- A crank's end stop is screwed to a plate on one side of a gearbox. Its load acts 15 mm outside that plate's middle and would bend the plate. This part leads the moment across to the plate on the other side.
- Datum: crank shaft axis at the gearbox's middle, mm.
- Plates' inner faces: 85 to each side.
- Screws, both 84 inward of the shaft: M12 at 104 up on the stop's side, M8 at 81 up on the other. Each reaches 21 past its plate's inner face.
- Below: the gearbox's top rises to 70 above the shaft.
- Inward: a lid's edge, 96 from the shaft.
- Load: 13 kN on the stop in a crash, pointing outward and 67° up; 200 N m reaches this part.
- 120 needed a year.

The moment is 200 N m at the stop's end and fades to nothing at the far screw, so the bar is 46 mm tall at the first and 19 mm over the rest. That profile is easy to cut from 20 mm S355 plate by laser; only the two end threads remain to be drilled and tapped in a jig.

Where the tall part has run out, 101 mm from the far end, the moment is 200 x 101 / 170 = 119 N m. Split along the load's direction over a 19 x 20 mm section, it gives about 130 N/mm², well below the yield point of S355.

The 20 mm thickness leaves 2 mm to the lid's edge, and the underside at 72 mm clears the gearbox by about 2 mm. Threads 26 mm deep take the 21 mm of screw with room to spare. The length is 170 mm, face to face.

CAD program (OpenSCAD, mm):

```openscad
// Stop spacer. Spans the gearbox from plate to plate. It takes the 200 N m that the stop's overhang would put on its plate, with 130 N/mm2.
// x runs along the shaft from the gearbox's middle, with the stop at -x, and y is the height above the shaft's axis.
// z = 0 is the face toward the lid, 94 inward of the shaft, and z runs outward.

$fn = 96;
eps = 0.01;

PITCH = [[3, 0.5], [4, 0.7], [5, 0.8], [6, 1], [8, 1.25], [10, 1.5], [12, 1.75], [24, 3]];
CASE_HALF = 85;
STOP_SCREW = 12;
STOP_SCREWS = [[-84, 104], [-24, 90]];
STOP_NOSE = [[-10, 102, 12], [-72, 118, 30], [-97, 118, 10]];
STOP_SPACER_T = 20;
STOP_SPACER_Z = 81;
STOP_SPACER_EAR = 10;
STOP_SPACER_TAPS = [26, 32];  // thread and drill depths

STOP_SPACER_ENDS = [[-1, STOP_SCREWS[0][1], STOP_SCREW], [1, STOP_SPACER_Z, 8]];  // side, height, thread

drilled = true;

top = STOP_NOSE[2][1];
low = STOP_SPACER_Z - 9;
high = STOP_SPACER_Z + STOP_SPACER_EAR;
knee = 42 - CASE_HALF;

// Points of an arc about (x, y), from angle a to angle b.
function arc(x, y, r, a, b, steps = 12) =
    [for (i = [0:steps]) let (t = a + (b - a) * i / steps) [x + r * cos(t), y + r * sin(t)]];

// A blind tapped hole, from z = 0 upward.
module tapped_hole(d, thread, depth) {
    core = round(10 * (d - lookup(d, PITCH) + 0.01)) / 20;
    rotate_extrude()
        polygon([[0, -eps], [d / 2, -eps], [d / 2, thread], [core, thread], [core, depth], [0, depth + core * tan(31)]]);
}

// The side view, with the 45 degree slope rounded into the ear and the top.
module outline() {
    polygon(concat(
        [[-CASE_HALF, low], [CASE_HALF, low], [CASE_HALF, high]],
        arc(knee + top - high + 20 * tan(22.5), high + 20, 20, -90, -135),
        arc(knee - 10 * tan(22.5), top - 10, 10, 45, 90),
        [[-CASE_HALF, top]]
    ));
}

module spacer() {
    difference() {
        linear_extrude(STOP_SPACER_T) outline();
        if (drilled)
            for (end = STOP_SPACER_ENDS)
                translate([end[0] * CASE_HALF, end[1], STOP_SPACER_T / 2])
                    rotate([0, -90 * end[0], 0])
                        tapped_hole(end[2], STOP_SPACER_TAPS[0], STOP_SPACER_TAPS[1]);
    }
}

spacer();
```
